This gear drives the hollow input of a robot's base reducer and must leave the axis free for a fixed Ø70 cable tube. Heights are from the input's flange face, which is Ø150 with a Ø100 recess 4 mm deep and six M8 threads on Ø128. The pinion has 28 teeth of module 2.5, stands 155 mm from the axis and covers −1 to 25 mm. Above, the housing's face is at 26 mm; in it is a Ø100 bore 10 mm deep for an 80 × 100 × 10 bearing, which steadies the gear but must not locate it endways. The room round the gear is 126 mm in radius. The gear carries 143 N·m at peak and 875 rpm, both ways, in grease. 300 a year.

The centre distance sets the teeth: 2 × 155 / 2.5 − 28 = 96, with a tip diameter of 245 mm. Peak tooth force is 143 / 0.12 = 1.2 kN. The flanks run for years in both directions, at up to 11 m/s, so the gear is 16MnCr5, turned from a ring, hobbed and case hardened. Hardening warps it, so its flanks and seats are ground afterwards. It is 24 mm wide, 1 mm inside the pinion at each end.

A 3 mm spigot centres it in the Ø100 recess. Six M8 screws hold it, their heads sunk 9 mm so that they clear the housing 2 mm above the teeth.

The bearing sits on a Ø80 neck against a shoulder at 25.5 mm. Its outer ring then has 0.5 mm of end room in the bore and can't fight the reducer's own bearings. The 74 mm bore passes the cable tube with 2 mm all round.

The model, in build123d:

```python
"""A1 centre gear."""

import math
from collections import namedtuple
from build123d import *

LEAD = 0.5  # lead-in chamfer
SEAT = 0.01
SLIP = 0.04
FLOAT = 0.5  # end room of a bearing that doesn't locate its shaft
BACKLASH = 0.05  # of a mesh, in modules; each of its gears gives half
CLEAR = {3: 3.4, 4: 4.5, 5: 5.5, 6: 6.6, 8: 9, 10: 11, 12: 13.5, 16: 17.5, 20: 22}
COUNTERBORE = {4: 8, 5: 10, 6: 11, 8: 15, 12: 20}


def around(r, angles):
    return [(r * math.cos(math.radians(a)), r * math.sin(math.radians(a))) for a in angles]


def ring(r, count, start=0):
    return around(r, [start + 360 * k / count for k in range(count)])


A1_MODULE = 2.5
A1_TEETH = 96
A1_GEAR_W = 24
A1_GEAR_SCREWS = ring(64, 6)
A1_GEAR_STEP = A1_GEAR_W + 2 - FLOAT  # the shoulder of its bearing, whose outer ring floats in the housing
Bearing = namedtuple("Bearing", "name bore outside width")
THIN30, THIN40, THIN50, THIN80 = (Bearing(f"thin section bearing {d} x {od} x {w}, radial, {kn} kN", d, od, w) for d, od, w, kn in (
    (30, 42, 7, 2.9), (40, 52, 7, 3.4), (50, 65, 7, 6.1), (80, 100, 10, 15)))


def top(z, x=0, y=0):
    return Plane((x, y, z), (1, 0, 0), (0, 0, 1))


Feature = namedtuple("Feature", "kind name at size")
FEATURES = []


def listed(kind, name, at, **size):
    FEATURES.append(Feature(kind, name, at, size))


def chamfered(profile):
    """A profile's points; a third number breaks that corner by so much."""
    points = []
    for before, corner, after in zip([profile[-1], *profile], profile, [*profile[1:], profile[0]]):
        ends = [(Vector(*other[:2]) - Vector(*corner[:2])).normalized() * corner[2] for other in (before, after)] if len(corner) > 2 else [Vector()]
        points += [(corner[0] + end.X, corner[1] + end.Y) for end in ends]
    return points


def outline(points, radius=0):
    """A polygon with round corners; a third number gives a corner a radius of its own."""
    with BuildSketch() as shape:
        with BuildLine():
            Polyline(*[p[:2] for p in points], close=True)
        make_face()
        for p in points:
            if r := p[2] if len(p) > 2 else radius:
                fillet(shape.vertices().sort_by_distance((*p[:2], 0))[0], r)
    return shape.sketch


def revolved(profile, at=Plane.XY, mode=Mode.ADD, cast=False):
    """Revolves (radius, height) about the normal of a face. A third number chamfers a corner, or rounds a cast one."""
    section = at.location * Plane.XZ.location * outline(profile if cast else chamfered(profile))
    return revolve(section, Axis(at.origin, at.z_dir), mode=mode)


def sunk(at, points, profile):
    """Cuts one round shape at each point of a face."""
    tool = Solid.revolve(Face(Wire.make_polygon([(r, 0, z) for r, z in profile])), 360, Axis.Z)
    add([tool.moved(at.location * Pos(*point)) for point in points], mode=Mode.SUBTRACT)


def turned(profile):
    listed("turned", "", Plane.XY, profile=profile)
    revolved(profile)


def drilled(name, at, points, d, depth, counterbore=None, above=0.0):
    """Through holes; the counterbore is (diameter, depth)."""
    wide, deep = counterbore or (d, 0)
    if counterbore:
        listed("spot", name, at.offset(-deep), points=points, d=wide, above=deep + above)
    listed("hole", name, at.offset(-deep), points=points, d=d, depth=depth - deep)
    mouth = [(d / 2, -deep), (wide / 2, -deep)] if counterbore else []
    sunk(at, points, [(0, -depth - 1), (d / 2, -depth - 1), *mouth, (wide / 2, above + 0.5), (0, above + 0.5)])


def half_tooth(module, teeth, radius, backlash):
    """Half the angle that an involute tooth of 20 degrees fills at a radius."""
    pitch, pressure = module * teeth / 2, math.radians(20)
    there = math.acos(min(1, pitch * math.cos(pressure) / radius))
    return (math.pi * module - backlash) / (4 * pitch) + math.tan(pressure) - pressure - math.tan(there) + there


def gap(module, teeth, backlash, place):
    """The outline of one gap between teeth; place(radius, angle) puts a point where it belongs."""
    pitch = module * teeth / 2
    root, out = pitch - 1.25 * module, pitch + 1.2 * module
    radii = [start := max(root + 0.25 * module, pitch * math.cos(math.radians(20))), (start + pitch) / 2, pitch, (pitch + out) / 2, out]
    wide = [math.pi / teeth - half_tooth(module, teeth, r, backlash) for r in radii]
    left, right = ([place(r, side * a) for r, a in zip(radii, wide)] for side in (1, -1))
    rim = [right[-1], place(out + module, -wide[-1]), place(out + module, wide[-1]), left[-1]]
    floor = [left[0], place(root, 0.7 * wide[0]), place(root, -0.7 * wide[0]), right[0]]
    return Wire([Edge.make_spline(left), Edge.make_spline(right), *(Edge.make_line(a, b) for run in (rim, floor) for a, b in zip(run, run[1:]))])


def toothed(module, teeth, z0, z1, backlash=None):
    """Spur teeth about z, one of them on +x."""
    backlash = backlash or round(BACKLASH * module, 3)
    listed("teeth", "teeth", Plane.XY, module=module, teeth=teeth, z0=z0, z1=z1, backlash=backlash)
    cutter = Solid.extrude(Face(gap(module, teeth, backlash, lambda r, a: Vector(r * math.cos(a), r * math.sin(a), z0))), (0, 0, z1 - z0))
    add([cutter.moved(Rot(0, 0, (k + 0.5) * 360 / teeth)) for k in range(teeth)], mode=Mode.SUBTRACT)


def tip(module, teeth):
    return module * (teeth + 2) / 2


with BuildPart() as part:
    r, w, seat = tip(A1_MODULE, A1_TEETH), A1_GEAR_W, (THIN80.bore + 2 * SEAT) / 2
    step, end = A1_GEAR_STEP, A1_GEAR_STEP + THIN80.width
    turned([(37, -3, LEAD), (50 - SLIP / 2, -3, LEAD), (50 - SLIP / 2, 0), (r, 0, LEAD), (r, w, LEAD), (43, w), (43, step), (seat, step), (seat, end, LEAD), (37, end, LEAD)])
    drilled("screws", top(w), A1_GEAR_SCREWS, CLEAR[8], w, (COUNTERBORE[8], 9))
    toothed(A1_MODULE, A1_TEETH, 0, w)

result = part.part
```
